The locking tongue of a cabinet door swings a quarter turn behind the body's flange, pulls the door onto its foam seal and holds it there. Sizes run from the lock's axis and from the face on which the tongue is clamped.

- It is driven by a 6.8 mm square, 3.8 long, and clamped by an M4 screw with a 9 mm washer.
- The flange's hidden face lies 6.25 further into the cabinet than the clamped face. It is flat from 23.5 to 39 from the axis, and the side wall stands at 40.5.
- Before locking, the foam holds the door up to 1.7 too far out. The tongue must still catch.
- Holding force: 80 N.
- Turned away, it must clear a lip 20.5 from the axis.
- The upper and lower locks use the same piece.
- Yearly need: 4,000.

The tongue has to reach a face 6.25 mm further in, so I crank a flat strip by that much, between 9.5 and 20 mm from the axis. It is 4 mm DC01, laser cut, bent twice and zinc plated.

It reaches 35 mm, which puts 11.5 mm behind the flat of the flange and leaves 5.5 mm to the wall. At 16 mm wide, it extends 8 mm to each side when turned away and clears the lip.

Both long edges of the tongue are ground to a ramp, 2.5 mm high over 6 mm. The door stands out by 1.7 mm at most, so the edge always gets behind the flange and then draws the door in. With a ramp on each edge, one piece serves both locks.

The weakest section is beside the 7 mm square hole, where 9 x 4 mm is left. With 80 N at the very tip, the stress is 80 x 31.5 / 24 = 105 MPa, below this steel's yield.

The model, in build123d:

```python
"""Lock cam. A cranked tongue; its bevelled edges ride up behind the body's flange."""

from build123d import *

CUT = Mode.SUBTRACT
DEPTH = 200
SHEET = 1.5
BODY_DEPTH = 177
LOCK_LENGTH = 18.5
LOCK_SEAT = 0.4
LOCK_END_PLAY = 0.15
CAM, CAM_WIDTH, CAM_REACH, CAM_SQUARE = 4, 16, 35, 7
CAM_KNEES, CAM_BEND, CAM_RAMP = (9.5, 20), 2.5, (6, 2.5)
CAM_Z = -LOCK_LENGTH - LOCK_END_PLAY
CAM_CRANK = DEPTH + LOCK_SEAT + CAM_Z - (BODY_DEPTH - SHEET)
CAM_TONGUE = CAM_REACH - CAM_KNEES[1] - 1


def rectangle(width, height, radius=0):
    with BuildSketch() as shape:
        RectangleRounded(width, height, radius) if radius else Rectangle(width, height)
    return shape.sketch


def outline(*points):
    with BuildSketch() as shape:
        Polygon(*points, align=None)
    return shape.sketch


def folded(points, thickness, radius):
    """Section of a bent strip: one face runs through the points, and the metal lies to its left."""
    face = [Vector(*point) for point in points]
    ways = [(b - a).normalized() for a, b in zip(face, face[1:])]
    lefts = [Vector(-way.Y, way.X) for way in ways]
    back = [p + (a + b) * thickness / (1 + a.dot(b)) for p, a, b in zip(face, lefts[:1] + lefts, lefts + lefts[-1:])]
    outer = [a.cross(b).Z > 0 for a, b in zip(ways, ways[1:])]
    with BuildSketch() as shape:
        with BuildLine():
            FilletPolyline(*face, radius=[radius + thickness * out for out in outer])
            FilletPolyline(*back, radius=[radius + thickness * (not out) for out in outer])
            Line(face[0], back[0])
            Line(face[-1], back[-1])
        make_face()
    return shape.sketch


def prism(sketch, start, end, at=((0, 0),), draft=0, mode=Mode.ADD, blend=0):
    """Extrudes a sketch from one level to another at each place, narrowing by the draft as it goes; blend rounds its far end."""
    solid = extrude(sketch, abs(end - start), dir=(0, 0, 1), taper=draft, mode=Mode.PRIVATE).solid()
    if blend:
        solid = solid.fillet(blend, solid.edges().group_by(Axis.Z)[-1])
    with Locations(*[(x, y, start) for x, y in at]):
        add(solid if end > start else solid.mirror(Plane.XY), mode=mode)


def across(sketch, plane, width, at=((0, 0),), mode=Mode.ADD):
    """Extrudes a sketch evenly to both sides of an upright plane at each place."""
    solid = extrude(plane * sketch, width / 2, both=True, mode=Mode.PRIVATE)
    with Locations(*at):
        add(solid, mode=mode)


half = CAM_WIDTH / 2
with BuildPart() as cam:
    across(folded([(half, 0), (-CAM_KNEES[0], 0), (-CAM_KNEES[1], -CAM_CRANK), (-CAM_REACH, -CAM_CRANK)], CAM, CAM_BEND), Plane.XZ, CAM_WIDTH)
    prism(rectangle(CAM_REACH + half, CAM_WIDTH, 4), 0, -CAM_CRANK - CAM, [((half - CAM_REACH) / 2, 0)], mode=Mode.INTERSECT)
    prism(rectangle(CAM_SQUARE, CAM_SQUARE, 0.5), 0, -CAM, mode=CUT)
    for side in (1, -1):
        lead_in = outline((side * half, -CAM_CRANK), (side * (half - CAM_RAMP[0]), -CAM_CRANK), (side * half, -CAM_CRANK - CAM_RAMP[1]))
        across(lead_in, Plane.YZ, CAM_TONGUE, [(CAM_TONGUE / 2 - CAM_REACH, 0)], CUT)

result = cam.part
```
